Each leg of our small quadcopter has a light inside, and the pilot tells the aircraft's position by its red glow. Design the window piece.

The opening is in a wall that slopes at 41.7° to the horizontal and is about 1.06 mm thick. Measured horizontally it is 11.3 mm long, and it is 4.2 mm wide. Its edges run vertically through the wall. The piece goes in from inside the leg before the leg is closed. Inside, the leg is 5.6 mm wide just below the opening and wider above. Nothing may stand out beyond the outer surface, which meets grass and grit on landing. A knock from outside must not push the piece out of place. There are four in an aircraft, so 600,000 a year.

Red polycarbonate, injection-moulded, colours the light and takes stones better than acrylic. At 600,000 a year, a moulded piece that locates itself is worth its tool.

It is a pane on a flange. The pane fills the opening with 0.1 mm round it, and its face lies 0.1 mm below the leg's surface, so landings scrape the leg first. Its ends are vertical like the opening's, so it drops straight in from above.

The flange, about 0.9 mm thick, lies against the inside of the wall. It is 5.1 mm wide, which gives a 0.45 mm lap on each side and still fits the 5.6 mm space. At the lower end it laps 0.9 mm. These laps stop the lens from falling out. They also carry the glue, which alone holds it against a knock from outside, so that joint needs a test. At the upper end the flange stops just short of the pane. The tool's parting surface follows the flange's slope, but its halves open vertically, along the pane's ends, so there is no undercut. Opened square to the slope, they would catch behind the pane's lower end, which leans about 0.9 mm over the lap.

The model, in CadQuery:

```python
"""Leg lens: a pane that fills the window, on a flange that lies inside the leg.
Drawn where it sits: x runs outward along the arm that the leg hangs from, z upward from that arm's underside."""

import math
import cadquery as cq

COVER_T = 1.6
LEG_BOTTOM = -19
LEG_WALL = 1.1
LEG_ENDS = ((6.6, 52.5, 4.6), (6.3, 33, 3.4))     # top and bottom: nose radius, x and half width of the back
LEG_WINDOW = (39, 50.3, 2.1)                        # from x, to x, half width


def tan(degrees):
    return math.tan(math.radians(degrees))


LEG_SLOPE = math.degrees(math.atan2(-COVER_T - LEG_BOTTOM, LEG_ENDS[0][1] - LEG_ENDS[1][1]))


def leg_back(x, inset=0.0):
    """Height of the leg's sloping back."""
    return -COVER_T + (x - LEG_ENDS[0][1] + 1.45 * inset) * tan(LEG_SLOPE)


x0, x1, half = LEG_WINDOW
lens = cq.Workplane("XZ")
for grow, low, high, wide in ((-0.1, 0.1, LEG_WALL + 0.2, half - 0.1), (0.9, LEG_WALL, LEG_WALL + 0.9, half + 0.45)):
    a, b = x0 - grow, x1 + grow - 1.5 * (grow > 0)
    lens = lens.union(
        cq.Workplane("XZ")
        .polyline([(a, leg_back(a, low)), (b, leg_back(b, low)), (b, leg_back(b, high)), (a, leg_back(a, high))])
        .close()
        .extrude(wide, both=True)
    )

result = lens
```
